A small brushless motor drives a gear train through this pinion. Heights are from the motor's mounting face.

- Shaft: 1 mm, knurled, ending at 2.55. The pinion must hold on it without a key.
- Mating wheel: module 0.3, 39 teeth, shift -0.55, pressure angle 20°, at 6.9 mm centres. Its face lies from 1.75 to 2.45. Its teeth are thinned by 0.05 mm, so that the mesh runs free.
- The motor's pilot ends at 0.8, and a fixed hood begins at 2.7.
- The motor goes in with the pinion fitted, through a 3.55 mm hole.
- Load: 6 mN m at stall. Speed: up to 23,500 rpm, greased.
- The shop's finest hob is module 0.3.

The centres leave 2 x 6.9 / 0.3 - 39 = 7 teeth. Unshifted, their root circle would be 1.35 mm, only 0.2 mm outside the bore. A shift of +0.55, which the wheel's shift matches, raises it to 1.68 mm and leaves 0.365 mm. The tips are turned to 2.93 mm, which passes the 3.55 mm hole.

At stall the teeth see 6 / 1.05 = 5.7 N, so free-cutting brass is enough. It is turned from bar and hobbed, with no heat treatment.

The bore is 0.95 mm, a press fit on the knurl, with a 0.15 mm lead-in at the motor end. The pinion is 1.3 mm long, nearly twice the wheel's face. The extra length is there for grip on the shaft, and it still ends 0.15 mm below the hood.

The part in CadQuery (millimetres):

```python
"""Motor pinion, motor end down; z = 0 here is 1.25 above the motor's mounting face."""

import math
import cadquery as cq

FINE_LEAD_IN = 0.15  # the fine one where a wall or seat is under 1
MESH_1 = (0.3, 7, 39, 0.55)
TOPPING = 0.1  # pinions are shifted out and topped, wheels are shifted in
PRESSURE_ANGLE, BACKLASH = 20, 0.01  # degrees; and mm off the thickness of each tooth, besides the wheel's 0.05


def pinion(mesh):
    return mesh[0], mesh[1], mesh[3]


def tip_d(gear):
    module, count, shift = gear
    return module * (count + 2 + 2 * shift) - (TOPPING if shift > 0 else 0)


def root_d(gear):
    module, count, shift = gear
    return module * (count - 2.5 + 2 * shift)


MOTOR_PINION_L = 1.3
MOTOR_PINION_BORE = 0.95


def polar(r, angle):
    return r * math.cos(math.radians(angle)), r * math.sin(math.radians(angle))


def teeth(gear, backlash=BACKLASH):
    """Involute outline with a tooth on +X."""
    module, count, shift = gear
    alpha = math.radians(PRESSURE_ANGLE)
    pitch = module * count / 2
    base, root, tip = pitch * math.cos(alpha), root_d(gear) / 2, tip_d(gear) / 2
    thick = module * (math.pi / 2 + 2 * shift * math.tan(alpha)) - backlash

    def half(r):
        roll = math.acos(base / max(r, base))
        return math.degrees(thick / 2 / pitch + math.tan(alpha) - alpha - math.tan(roll) + roll)

    radii = [root + (tip - root) * k / 4 for k in range(5)]
    step = 360 / count
    outline = cq.Workplane("XY").moveTo(*polar(root, -half(root)))
    for k in range(count):
        mid = k * step
        rise = [polar(r, mid - half(r)) for r in radii]
        fall = [polar(r, mid + half(r)) for r in radii[::-1]]
        outline = (
            outline.spline(rise[1:], includeCurrent=True)
            .threePointArc(polar(tip, mid), fall[0])
            .spline(fall[1:], includeCurrent=True)
            .threePointArc(polar(root, mid + step / 2), polar(root, mid + step - half(root)))
        )
    return outline.close()


result = (
    teeth(pinion(MESH_1))
    .extrude(MOTOR_PINION_L)
    .faces(">Z")
    .workplane()
    .hole(MOTOR_PINION_BORE)
    .faces("<Z")
    .edges("%CIRCLE")
    .edges(cq.selectors.RadiusNthSelector(0))
    .chamfer(FINE_LEAD_IN)
)
```
